Each scrubbing brush of a pool robot is a hexagon tube, and this piece closes and drives its outer end. Measured outward from the tube's end (z = 0), the tube's bore is 24 mm across flats; a fixed plain bearing lies from z = 8 to 36.7, its bore tapering from 22.6 to 22.0 mm; and a gear or wheel begins at z = 37, with a hexagon socket 18 mm across flats and 15.5 mm deep, held by a central 4.8 mm screw. The brush works under water at up to 100 rpm, and a jam brings 5 N·m together with 200 N sideways at z = 52. The tube must fill and empty by itself, and a sleeve 38 mm across on it must not creep outward. 80,000 a year.

Acetal slides well in a wet plain bearing and takes up little water, so the journal keeps its size. At 80,000 a year it is moulded in one piece.

A hexagon is pressed 16 mm into the tube, then come a 50 mm flange that stops the sleeve, the journal and the driving hexagon. The journal tapers from 22.2 to 21.6 mm with the bearing and keeps about 0.4 mm of play along it.

The piece is hollow so that its walls stay even. The weakest place is the driving hexagon, where a ring-shaped hollow leaves 2.1 mm of wall round the screw's post. There 5 N·m gives about 7 MPa in shear, and 200 N at 15 mm about 8 MPa in bending.

Three 5 mm holes through the flange run on as flutes along every other corner of the inner hexagon, so water and air pass. A groove at that hexagon's root makes room for a radius under the tube's end.

The part in CadQuery (millimetres):

```python
"""Brush axle. The driven end of a brush half: plug, flange, journal and hexagon; z = 0 at the tube's end."""

import math
import cadquery as cq

WALL = 3
SLIGHT = math.tan(math.radians(0.6))
INSIDE_R = WALL / 2
WHEEL_IN = 177
GEAR_WIDE = 18.5
JOURNAL_D = 22
AXLE_HEX = 18
BRUSH_IN = 10
ROW_WIDE = 26
ROWS = 5
BRUSH_OUT = BRUSH_IN + ROWS * ROW_WIDE
END_D = 50
TUBE_HEX = 28
TUBE_WALL = 2
FLOOD_HOLES, FLOOD_D, FLOOD_R = 3, 5, 14


def hexagon(flats, radius, z=0, inset=0):
    """A hexagon with rounded corners at a height, moved inward by inset; one corner is on +x."""
    plan = cq.Sketch().regularPolygon((flats - 2 * inset) / math.sqrt(3), 6, 30).vertices().fillet(radius - inset)
    return plan.moved(cq.Location(cq.Vector(0, 0, z)))


def turned(profile, at=(0, 0, 0)):
    """A solid of revolution from corners (radius, height), standing upright at a point."""
    return cq.Workplane("XZ", origin=at).polyline(profile).close().revolve(360, (0, 0, 0), (0, 1, 0))


def pilot(top, depth, d):
    """The hole for a thread-forming screw, with a lead-in."""
    r = 0.41 * d
    return turned([(0, 0), (r + 0.5, 0), (r, -0.5), (r - SLIGHT * depth, -depth), (0, -depth)], (0, 0, top))


def level(value, *heights):
    """Whether a coordinate lies at one of some heights."""
    return any(abs(value - height) < 0.01 for height in heights)


def hex_plug():
    """A hexagon that is pressed into a brush tube, with a lead-in."""
    inner = TUBE_HEX - 2 * TUBE_WALL + 0.04
    sections = [hexagon(inner, 1.5, -z, inset) for z, inset in ((0, 0), (7, 0), (15, 0.2), (16, 0.7))]
    return cq.Workplane("XY").placeSketch(*sections).loft(ruled=True)


def plug_relief():
    """A groove round the hexagon's root, which gives room for a radius under the tube's end."""
    inner = TUBE_HEX - 2 * TUBE_WALL + 0.04
    core = cq.Workplane("XY").placeSketch(hexagon(inner, 1.5)).extrude(0.7)
    return cq.Workplane("XY").placeSketch(hexagon(inner + 2, 2.5)).extrude(0.7).cut(core)


neck, end, r = WHEEL_IN - BRUSH_OUT, WHEEL_IN - BRUSH_OUT + GEAR_WIDE - WALL, JOURNAL_D / 2

axle = turned([
    (0, 0), (END_D / 2 - 1.5, 0), (END_D / 2, 1.5), (END_D / 2, 3.5), (END_D / 2 - 0.2, 8), (END_D / 2 - 2.4, 8),
    (END_D / 2 - 2.7, 2.8), (r + 1.8, 2.8), (r + 1.6, 7.7), (r + 0.1, 7.7), (r - 0.2, neck - 0.5), (r - 0.6, neck),
    (0, neck),
])
drive = (
    cq.Workplane("XY")
    .placeSketch(
        hexagon(AXLE_HEX, 1.2, neck, -0.1),
        hexagon(AXLE_HEX, 1.2, end, -0.1 + SLIGHT * (end - neck)),
    )
    .loft(ruled=True)
)
bore = turned([
    (0, -17), (9.7, -17), (9.4, 4), (r - 2.6, 6), (r - 3, neck - 3), (7, neck - 2), (6.8, end - WALL), (4.7, end - WALL),
    (4.5, end - 15), (0, end - 15),
])
axle = axle.union(hex_plug()).union(drive).cut(bore)

axle = axle.edges().filter(lambda e: level(e.Center().z, 2.8)).fillet(INSIDE_R)
axle = (
    axle.edges()
    .filter(lambda e: level(e.Center().z, 7.7, end - WALL) and e.geomType() == "CIRCLE" and e.radius() < r + 1)
    .fillet(0.7)
)
axle = axle.cut(plug_relief())
axle = axle.edges().filter(lambda e: level(e.Center().z, 0.7)).fillet(0.45)
axle = axle.cut(pilot(end, 16, 4.8))

# The tube floods and drains along every other corner of the plug, and through the flange
flood = turned(
    [(0, -17), (FLOOD_D / 2 + 0.2, -17), (FLOOD_D / 2, 1.8), (FLOOD_D / 2 + 0.1, 8), (0, 8)],
    (FLOOD_R, 0, 0),
)
for k in range(FLOOD_HOLES):
    axle = axle.cut(flood.rotate((0, 0, 0), (0, 0, 1), 360 / FLOOD_HOLES * k))

result = axle
```
